Fingertips of a prosthetic hand need a soft black skin that grips and can be renewed by hand, without glue. Sizes in mm, x from the finger's middle joint.

- It goes over a hard core that starts at x 6.3 and ends in a dome at x 46.1. The core measures 11.6 thick by 12 wide at x 14. At x 41.5 it spans from 1 on the back side of the joint's line to 9.2 on the pad side.
- The core has a groove from x 8 to 10, with a waist of 8.9 by 9.7.
- When the finger folds, the part from x 6 to 10 enters a recess 14.2 by 14.8.
- The tip is pressed with up to 25 N and must not shift on the core.
- Daily wear under a glove, at skin temperature.
- Three a hand, 360 a year.

Silicone grips, stays soft and stretches enough to go on by hand. The cover is 1.6 mm thick, which keeps it inside the folding recess, and its inside is 0.2 mm smaller all round than the core, so it sits under tension.

Tension alone would let it creep off. A bead 2 mm long inside the mouth therefore drops into the core's groove. The bead's opening is about 31 mm round and has to pass a core of about 39 mm, a stretch of a quarter, which silicone takes easily.

The bead seals on the core as it slides along. In a closed cover it would shut in about 3 cm3 of air, which would hold the cover back and could leave a cushion under the tip that shifts when pressed. So a vent of 1.3 mm runs along x through the end of the dome, 5.5 on the pad side of the joint's line. It is punched after moulding.

Outside, the cover follows the core, rises toward the pad at the end and closes in a 6 mm dome at x 47.5. It is pressed round a loose mandrel in a split mould. The finished cover is stretched off the mandrel, so the bead needs no moving tool parts.

The part in FreeCAD (millimetres):

```python
"""Tip cover."""

import math
import FreeCAD as App
import Part
from FreeCAD import Vector

BARREL_R = 6
COVER_START, COVER_WALL = 6.3, 1.6
BEAD_X = 8
BEAD_L = 2
BEAD_WAIST = (8.8, 9.6, 3.6)
TIP_ROWS = ((COVER_START, -6.6, 6.5, 7, 2.6, 2.4), (14, -7.2, 7.2, 7.4, 2.5, 2.3), (23, -7, 7, 7.3, 2.4, 2.3), (33, -4.8, 8.4, 7.1, 2.4, 2.3), (41.5, -2.4, 10.6, 7, 2.4, 2.3))
TIP_DOME = 6
VENT_AT, VENT_D = (5.5, 0), 1.3  # y and z of the vent in the dome's end


def polar(r, angle):
    return r * math.cos(math.radians(angle)), r * math.sin(math.radians(angle))


def blend(rows, x):
    """The row at x, on curves that pass through the given rows and never overshoot them."""
    x = min(max(x, rows[0][0]), rows[-1][0])
    rates = [[(v - u) / (b[0] - a[0]) for u, v in zip(a, b)] for a, b in zip(rows, rows[1:])]
    slopes = [rates[0], *([2 * p * q / (p + q) if p * q > 0 else 0 for p, q in zip(a, b)] for a, b in zip(rates, rates[1:])), rates[-1]]
    k = max(i for i in range(len(rates)) if rows[i][0] <= x)
    h = rows[k + 1][0] - rows[k][0]
    t = (x - rows[k][0]) / h
    return [(1 + 2 * t) * (1 - t) ** 2 * a + t * (1 - t) ** 2 * h * p + t * t * (3 - 2 * t) * b + t * t * (t - 1) * h * q
            for a, b, p, q in zip(rows[k], rows[k + 1], slopes[k], slopes[k + 1])]


def girth(x, y0, y1, w, back, pad, count=72):
    """Points round a section at x; a fullness of 2 is an ellipse, 4 nearly a rounded box."""
    mid = (y0 + y1) / 2
    points = []
    for k in range(count):
        c, s = polar(1, 360 * k / count - 45)
        n = pad if c > 0 else back
        r = (abs(c) ** n + abs(s) ** n) ** (-1 / n)
        points.append(Vector(x, mid + r * c * (y1 - y0) / 2, r * s * w))
    return points


def lofted(girths):
    """A smooth solid through the girths, whose first and last lie flat across X."""
    surface = Part.BSplineSurface()
    surface.approximate(Points=[[*g, g[0]] for g in girths], DegMin=3, DegMax=3,
                        Continuity=2, Tolerance=0.04, ParamType="ChordLength")
    skin = surface.toShape()
    ends = [Part.Face(Part.Wire([e])) for e in skin.Edges
            if e.Vertexes[0].Point.distanceToPoint(e.Vertexes[-1].Point) < 0.001]
    solid = Part.Solid(Part.Shell([skin, *ends]))
    solid.fix(1e-7, 1e-7, 1e-3)
    return solid


def limb(rows, wall=0, dome=0, span=None):
    """A digit's skin, or with wall the room under it; dome rounds its far end over that length."""
    first, last = span or (rows[0][0], rows[-1][0])
    count = round((last - first) / 1.2)
    laid = [(x, *blend(rows, x)[1:]) for x in (first + (last - first) * k / count for k in range(count + 1))]
    laid = [(x, y0 + wall, y1 - wall, w - wall, back, pad) for x, y0, y1, w, back, pad in laid]

    def cap(row, before, depth, full):
        x, y0, y1, w, back, pad = row
        drift = (y0 + y1 - before[1] - before[2]) / 2 / (x - before[0])
        for angle in range(5, 86, 5):
            c, s = polar(1, angle)
            r = (c ** full + s ** full) ** (-1 / full)
            mid, half = (y0 + y1) / 2 + drift * depth * r * s, (y1 - y0) / 2 * r * c
            yield x + depth * r * s, mid - half, mid + half, w * r * c, back, pad

    end = list(cap(laid[-1], laid[-2], dome - wall, 2.2)) if dome else []
    return lofted([girth(*row) for row in laid + end])


def tip_room(rows, wall=COVER_WALL):
    """The room under a fingertip's cover, with the waist that its bead leaves."""
    room = limb(rows, wall, dome=TIP_DOME, span=(COVER_START - 1, rows[-1][0]))
    width, height, radius = BEAD_WAIST
    waist = Part.makeBox(BEAD_L, width, height, Vector(BEAD_X, -width / 2, -height / 2))
    waist = waist.makeFillet(radius, [e for e in waist.Edges if e.BoundBox.XLength > BEAD_L / 2])
    bead = Part.makeCylinder(2 * BARREL_R, BEAD_L, Vector(BEAD_X, 0, 0), Vector(1, 0, 0)).cut(waist)
    return room.cut(bead)


rows = TIP_ROWS

cover = limb(rows, dome=TIP_DOME).cut(tip_room(rows))
# lets the air out as the cover is pulled on
vent = Part.makeCylinder(VENT_D / 2, 2 * TIP_DOME, Vector(rows[-1][0], *VENT_AT), Vector(1, 0, 0))
cover = cover.cut(vent)

result = cover
Part.show(result)
```
